This part spaces twelve balls evenly in a gearbox bearing and travels round with them. Axial positions are from the plane of the ball centres, plus toward the front.

1. Balls: 11.906 mm, centres on a 53.5 mm circle. They are put in from outside, before the outer ring goes on.
2. Inner ring: 49.6 mm diameter from +5.7 to +8.5 mm, 42 mm from -1.9 to -8.5 mm, with the ball groove between.
3. Outer ring: 58 mm bore from -5.5 to -8.5 mm, at least 65.2 mm from +1.5 to +8.5 mm, with the groove between.
4. It must touch neither ring, even though the balls can shift along their track, and must stay within ±8.48 mm.
5. It turns at up to 3,730 rpm while each ball spins at up to 19,600 rpm.
6. Gear oil with additives, often old, at -40 to +120 °C; some starts nearly dry.
7. Yearly need: 20,000.

A straight sleeve between the 49.6 and 58 mm shoulders, with 1.4 mm clear each side, would be only 1.4 mm thick. So the cage is a cone: a front rim of 52.4 to 60 mm over the inner shoulder, and a rear rim of 45.5 to 54.6 mm under the outer one.

Brass stands hot old oil better than polyamide and dry starts better than steel, and it turns cleanly from tube.

The twelve pockets are 12.15 mm, 0.12 mm clear of the ball a side, with 1.7 mm bars between them. Straight holes would let the cage drop as the balls shift. These are straight only down to the pitch circle and end in spherical seats, which the low rear rim makes up to 3.6 mm deep. I expect them to centre the cage within 0.4 mm; that is to be tested. A ball mill cuts each pocket from outside, the same way the ball goes in.

At 16 mm wide, the cage sits about 0.5 mm inside both faces.

CAD program (OpenSCAD, mm):

```openscad
// Cage.

$fn = 96;

EDGE = 0.2;  // break on the edges of both end faces
BALLS = 12;
PITCH = 53.5;  // circle of the ball centres
RIM_OUT = 60;
RIM_IN = 52.4;
SMALL_RIM_IN = 45.5;  // reaches well under the balls, for deep seats
CAGE_WIDTH = 16;  // 0.5 inside each face
CONE_FRONT = 4.5;  // where the outside starts to fall
BORE_CONE_FRONT = 0.5;  // where the bore does
CONE_REAR = -5.5;
CONE = 15;  // degrees of the outside from the axis
POCKET = 12.15;  // straight down to the pitch circle, then a spherical seat; the seats centre the cage within 0.4
SMALL_RIM_OUT = RIM_OUT - 2 * (CONE_FRONT - CONE_REAR) * tan(CONE);

// The cage's outside or bore from front to rear: large rim, cone, small rim.
// The end faces start at the rim's radius plus edge, which breaks the corners.
function cage_wall(large, small, cone_front, edge) = [
    [large / 2 + edge, CAGE_WIDTH / 2],
    [large / 2, CAGE_WIDTH / 2 - abs(edge)],
    [large / 2, cone_front],
    [small / 2, CONE_REAR],
    [small / 2, -CAGE_WIDTH / 2 + abs(edge)],
    [small / 2 + edge, -CAGE_WIDTH / 2]
];

function reversed(points) = [for (i = [len(points) - 1 : -1 : 0]) points[i]];

CAGE_OUTSIDE = cage_wall(RIM_OUT, SMALL_RIM_OUT, CONE_FRONT, -EDGE);
CAGE_BORE = cage_wall(RIM_IN, SMALL_RIM_IN, BORE_CONE_FRONT, EDGE);

// Ball pocket along x: spherical seat below the origin, straight above it.
module pocket() {
    radius = POCKET / 2;
    rotate([0, 90, 0])
        rotate_extrude()
            polygon(concat(
                [[0, radius], [radius, radius]],
                [for (a = [0 : -5 : -90]) radius * [cos(a), sin(a)]]
            ));
}

module cage() {
    difference() {
        rotate_extrude($fn = 192)
            polygon(concat(CAGE_BORE, reversed(CAGE_OUTSIDE)));
        for (i = [0 : BALLS - 1])
            rotate([0, 0, i * 360 / BALLS])
                translate([PITCH / 2, 0, 0])  // x points out of each
                    pocket();
    }
}

cage();
```
